Design the lid of a quadcopter's electronics deck. The battery is strapped on top of it: 250 g, which becomes 20 N in an 8 g turn. The lid also shares in the frame's bending when the rear motors pull up with 18 N each.

From an origin at the centre of the board stack, with the nose toward -y, it rests on:
- the nose cage, with M3 threads at (±12.5, -33) mm;
- two 5 mm standoffs at (±14, 28) mm;
- two more at (±14, 88) mm.

M3 button heads, 5.7 mm across, sit on its top face. The cage rises in front of y = -37.5 mm, and an antenna holder, which sits round the rear standoffs under the lid, rises behind y = 92.5 mm. Propellers sweep past at this height, 25 mm from the centreline at the nearest. A thin rubber grip pad will be glued on top and cut to match. Keep it light. 500 a year.

The battery's load is modest and the shape flat: 2 mm phenolic laminate, routed in one set-up. It stands in for woven carbon plate, which our router can't take; only a carbon lid may fly.

I make the plate 35 mm wide. That puts the edge 3.5 mm outside the standoff axes, so the 5.7 mm heads sit fully on the plate, and it stays well inside the propellers. It runs from y = -37 to 92 mm with 4 mm corners, which leaves 0.5 mm to the cage.

To save weight, four three-cornered windows open the rear span and leave a cross between them. They take 14 mm of the width at the worst place, y = 60 mm. With all 20 N at the middle of the 60 mm span, the moment is 20 × 60 / 4 = 300 N mm. The remaining 21 mm has a section modulus of 14 mm³, so the stress is 21 MPa, which this laminate takes easily. The rear motors' pull is the harder case, and the windows cost strength there, so the lid must be tested in the frame at full thrust. The front span keeps its full width. The six screw holes are 3.2 mm.

CAD program (CadQuery, mm):

```python
"""Top plate."""

import cadquery as cq

PLATE_T = 2
M3_CLEAR = 3.2
MID_POST = (14, 28)
TAIL_POST = (14, 88)
CAGE_TOP = (12.5, -33)
WINDOW_Y = 60  # middle of the cross in the top plate
CORNER_R = 4


def pair(x, y):
    return [(x, y), (-x, y)]


TOP_SCREWS = [*pair(*CAGE_TOP), *pair(*MID_POST), *pair(*TAIL_POST)]


def top_windows():
    """Four three-cornered windows leave a cross in the tail of the top plate and its pad."""
    y, r = WINDOW_Y, 1.6
    corners = [
        [(4.6, y), (8.4, y - 9.5), (8.4, y + 9.5)],
        [(-8.4, y + 9.5), (-8.4, y - 9.5), (-4.6, y)],
        [(0, y + 9), (4.3, y + 19.5), (-4.3, y + 19.5)],
        [(4.3, y - 19.5), (0, y - 9), (-4.3, y - 19.5)],
    ]
    return [cq.Workplane("XY").polyline(c).close().offset2D(r, "arc").extrude(PLATE_T) for c in corners]


width = 2 * (CAGE_TOP[0] + 1 + CORNER_R)
length = TAIL_POST[1] - CAGE_TOP[1] + 2 * CORNER_R

plate = (
    cq.Workplane("XY", origin=(0, (CAGE_TOP[1] + TAIL_POST[1]) / 2, 0))
    .rect(width, length)
    .extrude(PLATE_T)
    .edges("|Z")
    .fillet(CORNER_R)
)
for window in top_windows():
    plate = plate.cut(window)
plate = plate.cut(cq.Workplane("XY").pushPoints(TOP_SCREWS).circle(M3_CLEAR / 2).extrude(PLATE_T))

result = plate
```
